- A hand knob with an M6 stud sets how deep a robot's brush presses. This part goes on the stud's lower end and rests on a rubber buffer.
- Datum: the face that rests on the rubber. The stud comes from above and ends 1 mm short of that face. Its tip carries a patch of thread lock.
- Buffer: flat top 17 mm across, 70 Shore A, in line with the stud.
- The part turns on the rubber when the knob is turned, and lifts off it when the brush rides over a step.
- Load: 170 N at rest, 340 N in a jolt.
- Wet, with grit. 1,200 a year.

A bare 6 mm stud would press on the rubber with more than 170 / 28 = 6 MPa and dig in as it turned. A flat disc spreads the load.

I take 15.875 bright bar in stainless 303, so the outside needs no cut beyond a 0.5 chamfer at each edge. The chamfer keeps the rim from scoring the rubber. The face left is about 145 mm², which gives 1.2 MPa at rest and 2.3 in a jolt. It lies wholly on the buffer's 17 mm top.

The bore's mouth in that face is drawn square, and its edge would score the rubber as the foot turns. It must be countersunk at 90 degrees to 6.5 across. That is 0.75 deep from the 5 mm tapping drill, so it stays below the stud's end and costs no engaged thread. About 141 mm² of face is then left, for 1.2 MPa at rest and 2.4 in a jolt.

The disc is 6 high and tapped M6 right through. With the stud ending 1 short of the face, 5 of thread is engaged, and only the disc touches the rubber. It is drilled and tapped on the bar, parted off and faced.

The model, in CadQuery:

```python
"""Depth foot. Screwed onto the depth knob's stud; it stands flat on the rubber buffer, with that face on z = 0."""

import cadquery as cq

EDGE = 0.5  # chamfer of the two outer edges
POST_D = 15.875
FOOT_H = 6

foot = (
    cq.Workplane("XY")
    .circle(POST_D / 2)
    .extrude(FOOT_H)
    .edges("%CIRCLE")
    .chamfer(EDGE)
    .faces(">Z")
    .workplane()
    .hole(2 * 3)
)

result = foot
```
